In a shaker's guide, thin spring leaves are held at each end against a flat steel seat. We need the piece that goes on the leaf's other side and presses it down evenly, eight per machine or 3,200 a year.

Take the midpoint between the two M5 screws as the datum. They sit 8 mm either side of it, along the leaf. The leaf is 24 mm wide and 1.21 mm thick, with 5.2 mm holes, and its seat, holed the same, runs 15 mm either way along the leaf. The leaf must start to bend at the same line on both of its faces, because that line sets its free length of 250 mm and with it the stress.

The leaf bends up to 400 times a minute for three years and brings as much as 1.6 N m to the clamped end. Nothing may mark it where it leaves the clamp. The surroundings reach 60 °C and are wiped with detergent and ethanol.

Screw heads alone would grip the leaf at two spots and let it work between them. A flat bar spreads their force over the whole seat.

It is 30 x 24 mm, so its end edges line up with the seat's and the leaf bends from one line, whichever way it goes. The two holes are 5.2 mm, which leaves the M5 screws only 0.1 mm of play a side. The seat's holes leave as much again, so the two end edges can lie up to 0.2 mm apart.

The thickness is 3.04 mm. Even if the bar took the whole 1.6 N m across a screw hole, where 18.8 mm of width is left, the stress would be 1,600 / (18.8 × 3.04² / 6) = 55 MPa, which plain DC01 sheet carries easily.

The bars are laser-cut with 2 mm corners, then tumbled. That matters because a burr on the end edge would score the leaf exactly where it is stressed most. Zinc plating protects them against the damp and wiping.

The part in CadQuery (millimetres):

```python
"""Leaf clamp."""

import cadquery as cq

THICK = 3.04
LEAF = (310, 24, 1.21)
LEAF_HOLES = (-8, 8)
LEAF_HOLE = 5.2
CLAMP_W = 30

plan = (
    cq.Sketch()
    .rect(CLAMP_W, LEAF[1])
    .vertices()
    .fillet(2)
    .reset()
    .push([(x, 0) for x in LEAF_HOLES])
    .circle(LEAF_HOLE / 2, mode="s")
    .reset()
)

result = cq.Workplane("XY").placeSketch(plan).extrude(THICK)
```
